A thumb lever locks the clamping cap of a hand plane. Take its pivot as datum: a 3 mm pin across a fork 9.6 mm wide, whose root lies 7.5 mm ahead of the pin.

When shut, the lever must press down on a flat spring strip with about 400 N and stay shut under the shocks of planing. Unloaded, the strip's top lies 8.9 mm below the pin; the cap gives about 0.15 mm under that force. Opened by about 105 degrees, the lever must free at least 3 mm of height there.

Behind the fork the shut lever lies over the blade pack, which is 9.5 mm below the pin as far as 16 mm back, and 11.4 mm below it from there on. A thumb pushes with up to 50 N at the end and should find it without looking. Hands are damp. One per plane, 30,000 planes a year.

To stay shut it has to pass its high point. The lobe has a 4 mm radius and reaches 9.14 mm from the pin; the flat next to it reaches 9.04, which is the strip's 8.9 plus the give of the cap. The lever lands on that flat 11 degrees past centre. Opened, the side that faces the strip reaches only a little over 5 mm, so more than 3 mm come free.

The lobe is 9 mm wide for the 9.6 mm fork, and the bore is 3.2 mm so that it turns freely on the pin. Behind the fork the lever widens to about 18 mm for the thumb and dips to its tip, 35 mm from the pin. At the neck, 12 mm out, it is 3 mm thick and nearly 10 wide: 50 N at the tip gives about 80 MPa.

This curved shape with a wide end suits investment casting in steel, parted on its middle plane. Only the bore is drilled. It is smoothed and chromed against sweat.

The model, in OpenSCAD:

```openscad
// Cam lever.

$fn = 96;

WIDTH = 56;
PIN_D = 3;
BLADE_T = 2.1;
CHIP_T = 1.9;
CHIP_FACE = BLADE_T + CHIP_T;
CAM_Z = 13.5;
CAM_W = 9;
LEAF_T = 0.61;
CAM_SQUEEZE = 0.15;
CAM_REACH = CAM_Z - CHIP_FACE - LEAF_T + CAM_SQUEEZE;
// Corners are [x, y, radius].
CAM_SIDE = [[-4.1, -CAM_REACH, 4], [3.6, -CAM_REACH, 1.5], [5, -3.5, 6], [10.5, 1.6, 7], [24, -0.6, 18], [33.2, -9.2, 0.7], [34.8, -8, 0.7],
            [26, 2.4, 18], [12, 4.4, 50], [-5.2, 5, 5], [-5.7, -3, 6]];
CAM_PLAN = [[-8, CAM_W / 2, 0], [11, CAM_W / 2, 20], [26, 9.3, 8], [35.5, 8.5, 6]];
ARC_STEPS = 24;  // segments in each rounded corner

function unit(v) = v / norm(v);
function xy(c) = [c[0], c[1]];

// The points of the arc that rounds corner p between its two neighbours.
function rounded_corner(before, p, after, radius) =
    radius == 0 ? [p] :
    let (
        back = unit(before - p),
        ahead = unit(after - p),
        half_angle = acos(back * ahead) / 2,
        start = p + back * radius / tan(half_angle),
        centre = p + unit(back + ahead) * radius / sin(half_angle),
        from = atan2(start[1] - centre[1], start[0] - centre[0]),
        sweep = sign(cross(ahead, back)) * (180 - 2 * half_angle)
    )
    [for (i = [0 : ARC_STEPS])
        let (a = from + sweep * i / ARC_STEPS)
        centre + radius * [cos(a), sin(a)]];

// Straight lines through the corners, rounded where a corner has a radius.
module outline(corners) {
    n = len(corners);
    polygon([
        for (i = [0 : n - 1])
            each rounded_corner(xy(corners[(i + n - 1) % n]), xy(corners[i]),
                                xy(corners[(i + 1) % n]), corners[i][2])
    ]);
}

// The corners of a shape that is symmetric about x, from those of its upper half.
function both_sides(half) = concat(
    [for (c = half) [c[0], -c[1], c[2]]],
    [for (i = [len(half) - 1 : -1 : 0]) half[i]]
);

module cam_casting() {
    intersection() {
        rotate([90, 0, 0])
            linear_extrude(height = 4 * CAM_W, center = true)
                outline(CAM_SIDE);
        linear_extrude(height = 4 * CAM_W, center = true)
            outline(both_sides(CAM_PLAN));
    }
}

module pin_hole() {
    rotate([90, 0, 0])
        cylinder(h = WIDTH, r = PIN_D / 2 + 0.1, center = true);
}

module cam() {
    difference() {
        cam_casting();
        pin_hole();
    }
}

cam();
```
